The front wheels of a combat robot are chain-driven. The hub joins bearings, chain and a bought wheel. z is measured in mm from its inner end outward.
- Bearings: 21 x 5 from z = 0, and 32 x 10 ending at z = 38. Their inner rings are 14.9 and 18.4 outside. An 18 diameter sleeve, 23 long, lies between the inner rings; its last 0.8 at the small bearing is 14.3 in diameter, so that it touches the inner ring only.
- Chain: ANSI 25, line at z = 3.3, 16 teeth.
- Wheel: a plastic core bored 36.1, its web from z = 24.8 to 31.8, with six M3 screws on a 42.6 circle. Inside the web the core is bored 49.
- Loads: 3 kN at z = 28 in a landing; 10.8 N m peak torque.
- Open to dust and chips.
- Two a year.

At peak torque the chain pulls with 10.8 / 0.0163 = 660 N on small teeth that run open, so I choose C45 steel, blackened. Sprocket and hub are one piece: turned first, then the teeth are milled. No joint has to carry the torque between them.

Both bearings are pressed against shoulders 23 mm apart, the sleeve's length, so both rings land together. The bore between them is 18.5 mm and clears the sleeve. Behind the large bearing it opens to 27 mm for 2 mm; otherwise the shoulder would sit within 0.05 mm of the fixed inner ring.

A 36 mm spigot centres the wheel and leaves 2 mm of wall round the large bearing. The flange is 5 mm thick and 48.6 mm in diameter, just inside the core's 49 mm bore, and carries the six M3 threads.

CAD program (CadQuery, mm):

```python
"""Front hub."""

import math
import cadquery as cq

LEAD_IN = 0.4
WHEEL_D = 73
FRONT_AXLE, REAR_AXLE = (-88.4, WHEEL_D / 2), (136.4, WHEEL_D / 2)  # (y, z) in the robot; here they only tell the front hub from the rear one
SMALL_BEARING = (21, 5, 14.9)
MAIN_BEARING = (32, 10, 18.4)
BEARING_PRESS = 0.01
HUB_L, HUB_D, HUB_BORE, SPIGOT_D = 38, 25, 18.5, 36
RELIEF_D, RELIEF_L = 27, 2  # behind the main bearing, so that only its outer ring bears
FLANGE_Z, FLANGE_T, FLANGE_D = 19.8, 5, 48.6
WHEEL_BOLT_R = 21.3
WHEEL_BOLTS = 6
WEB_Z = FLANGE_Z + FLANGE_T
MAIN_BEARING_Z = HUB_L - MAIN_BEARING[1]
CHAIN_PITCH = 6.35
TOOTH_W, TOOTH_TAPER, TOOTH_TAPER_H, TOOTH_SEAT = 2.8, 0.5, 2, 1.75
WHEEL_TEETH = 16
CHAIN_Z = {FRONT_AXLE: 3.3, REAR_AXLE: 12.5}  # chain lines of the front and rear hubs, from the hub's inner end


def polar(radius, degrees):
    angle = math.radians(degrees)
    return cq.Vector(radius * math.cos(angle), radius * math.sin(angle), 0)


def turned(section):
    """Revolves a section of (radius, z) about z."""
    return cq.Workplane("XZ").polyline(section).close().revolve(360, (0, 0), (0, 1))


def sprocket_radius(teeth):
    return CHAIN_PITCH / 2 / math.sin(math.pi / teeth)


def sprocket_tip(teeth):
    return round(sprocket_radius(teeth) + 1.45, 1)


def tooth_gap(teeth):
    """One side of a sprocket's gap on +x, outward: the seat's floor, the seat's end, a point on the flank, the flank's end."""
    centre, half, flank = cq.Vector(sprocket_radius(teeth), 0, 0), 70 - 45 / teeth, CHAIN_PITCH
    flank_centre = centre + polar(TOOTH_SEAT + flank, 180 - half)
    points = [centre - cq.Vector(TOOTH_SEAT, 0, 0), *(flank_centre + polar(flank, turn - half) for turn in (0, 13, 26))]
    return [(p.x, p.y) for p in points]


def tooth_gaps(teeth, middle):
    floor, seat, flank, tip = tooth_gap(teeth)
    gap = (
        cq.Workplane("XY", origin=(0, 0, middle))
        .moveTo(*tip)
        .threePointArc(flank, seat)
        .threePointArc(floor, (seat[0], -seat[1]))
        .threePointArc((flank[0], -flank[1]), (tip[0], -tip[1]))
        .lineTo(tip[0] + 2, -tip[1])
        .lineTo(tip[0] + 2, tip[1])
        .close()
        .extrude(TOOTH_W, both=True)
        .val()
    )
    return cq.Workplane("XY").polarArray(0, 0, 360, teeth).eachpoint(lambda loc: gap.moved(loc))


def tooth_section(teeth, middle, hub):
    """A sprocket's disc in (radius, z), from the hub out and back."""
    tip, half = sprocket_tip(teeth), TOOTH_W / 2
    side = [(hub / 2, half), (tip - TOOTH_TAPER_H, half), (tip, half - TOOTH_TAPER)]
    return [(r, middle - z) for r, z in side] + [(r, middle + z) for r, z in side[::-1]]


axle = FRONT_AXLE

r, spigot, flange = HUB_D / 2, SPIGOT_D / 2, FLANGE_D / 2
part = turned([(0, 0), (r - LEAD_IN, 0), (r, LEAD_IN), *tooth_section(WHEEL_TEETH, CHAIN_Z[axle], HUB_D), (r, FLANGE_Z), (flange, FLANGE_Z), (flange, WEB_Z),
               (spigot, WEB_Z), (spigot, HUB_L - LEAD_IN), (spigot - LEAD_IN, HUB_L), (0, HUB_L)])
part = part.faces(">Z").workplane(origin=(0, 0, 0)).hole(HUB_BORE)
for end, (outside, width, _) in (("<Z", SMALL_BEARING), (">Z", MAIN_BEARING)):
    seat_d = outside - BEARING_PRESS
    part = part.faces(end).workplane(origin=(0, 0, 0)).cskHole(seat_d, seat_d + 2 * LEAD_IN, 90, width)
part = part.cut(cq.Workplane("XY", origin=(0, 0, MAIN_BEARING_Z - RELIEF_L)).circle(RELIEF_D / 2).extrude(RELIEF_L))
part = part.cut(tooth_gaps(WHEEL_TEETH, CHAIN_Z[axle]))
part = part.cut(
    cq.Workplane("XY", origin=(0, 0, FLANGE_Z))
    .polarArray(WHEEL_BOLT_R, 0, 360, WHEEL_BOLTS)
    .circle(3 / 2)
    .extrude(FLANGE_T)
)

result = part
```
